- Turns a crank's rotation into the 25 mm vertical stroke of a refrigerator's displacers. Heights are from the crank's axis.
- Crank: a bearing 22 mm across and 7 mm wide circles at 12.5 mm radius. The crank's web is 8 mm behind the bearing's mid-plane.
- Guides: two dry bushes of 12 mm bore on the stroke's axis, from −69 to −54 mm and from 36 to 51 mm. A dry seal runs below the lower one.
- Ceiling at 36 mm; the upper bush's bore ends blind at 77 mm, and a 3 mm hole beside the bush vents it to the room below.
- Two fixed posts, 28 mm to either side, stop rotation. They stand 7.2 mm in front of the mid-plane.
- Displacer: a 5 mm cross pin, 119 mm below the bearing's centre height, in a 12.5 mm hole that ends 8 mm lower.
- Load: 250 N, at 72 rpm for 12,000 hours, without grease.
- 500 a year.

The crank's bearing runs in a window 50 mm wide, its 22 mm plus 25 mm of travel and 1.5 mm at each end. The window is 22.06 mm high, so the bearing touches one track at a time and can roll. A chamfer behind leads it in.

The bars above and below are 10 mm deep. Even as free beams they carry 250 N × 50 mm / 4 = 3.1 N m at about 14 MPa. The frame is 14 mm thick, which leaves 0.2 mm to the posts and 1 mm to the crank, and 64 mm wide, to reach past the posts' centres.

Off centre, the load tips the yoke with 250 N × 12.5 mm. Over 105 mm between the bushes that is 30 N on each. The upper rod is 41 mm long: it stops 2.5 mm short of the blind end, and at the bottom keeps 11.5 mm in its bush.

Bushes and seal run dry for 52 million strokes, so they need hard, smooth rods in line. The yoke is one piece of 16MnCr5, milled and turned from plate, case hardened, with both 11.95 mm rods ground in one holding. The window's two tracks are also ground after hardening, whose distortion could use up the 0.06 mm of play.

CAD program (FreeCAD, mm):

```python
"""Yoke. Frame and both rods are one piece, so that the rods are ground in line.

The origin is the window's centre, which lies on the crank's axis at mid-stroke. z is up, and +y is to the back.
"""

import math

import FreeCAD as App
import Part
from FreeCAD import Vector

YOKE_W, YOKE_H, YOKE_T, YOKE_R, SLOT_W, SLOT_H, SLOT_LEAD_IN = 64, 42, 14, 6, 50, 22.06, 1.5
ROD_D, ROD_EYE, UPPER_ROD_L, LOWER_ROD_L = 11.95, 7, 41, 105
LINK_PIN = 5
Y = Vector(0, 1, 0)
Z = Vector(0, 0, 1)


def rounded_rectangle(width, height, radius, y):
    """A wire parallel to the XZ plane, centred on the y axis."""
    x, z = width / 2, height / 2
    k = radius * (1 - math.sqrt(0.5))
    corners = []
    for sx, sz in ((1, 1), (-1, 1), (-1, -1), (1, -1)):
        points = [
            Vector(sx * x, y, sz * (z - radius)),
            Vector(sx * (x - k), y, sz * (z - k)),
            Vector(sx * (x - radius), y, sz * z),
        ]
        if sx * sz < 0:
            points.reverse()
        corners.append(points)
    edges = []
    for i, (start, middle, end) in enumerate(corners):
        edges.append(Part.Arc(start, middle, end).toShape())
        edges.append(Part.LineSegment(end, corners[(i + 1) % 4][0]).toShape())
    return Part.Wire(edges)


def rod(side, length):
    """A rod that stands on the top (side 1) or the bottom (side -1) of the frame."""
    def at(z):
        return Z * (side * (YOKE_H / 2 + z))

    r, r_end, axis = ROD_D / 2, (ROD_D - 1.5) / 2, Z * side
    foot = Part.makeCone((ROD_D + 1.5) / 2, r, 1, at(0), axis)
    shaft = Part.makeCylinder(r, length - 3, at(1), axis)
    tip = Part.makeCone(r, r_end, 2, at(length - 2), axis)
    return foot.multiFuse([shaft, tip])


frame = Part.Face(rounded_rectangle(YOKE_W, YOKE_H, YOKE_R, -YOKE_T / 2)).extrude(Y * YOKE_T)
slot = Part.Face(rounded_rectangle(SLOT_W, SLOT_H, YOKE_R, -YOKE_T / 2 - 1)).extrude(Y * (YOKE_T + 2))
yoke = frame.cut(slot)

# leads the drive bearing in
depth = 2 * SLOT_LEAD_IN
grow = SLOT_LEAD_IN - depth * math.tan(math.radians(30))
lead_in = Part.makeLoft([
    rounded_rectangle(SLOT_W + 2 * SLOT_LEAD_IN, SLOT_H + 2 * SLOT_LEAD_IN, YOKE_R + SLOT_LEAD_IN, YOKE_T / 2),
    rounded_rectangle(SLOT_W + 2 * grow, SLOT_H + 2 * grow, YOKE_R + grow, YOKE_T / 2 - depth),
], True, True)
yoke = yoke.cut(lead_in)

yoke = yoke.multiFuse([rod(1, UPPER_ROD_L), rod(-1, LOWER_ROD_L)]).removeSplitter()

eye = Vector(0, -YOKE_T / 2, ROD_EYE - LOWER_ROD_L - YOKE_H / 2)
yoke = yoke.cut(Part.makeCylinder(LINK_PIN / 2 + 0.05, YOKE_T, eye, Y))

result = yoke
Part.show(result)
```
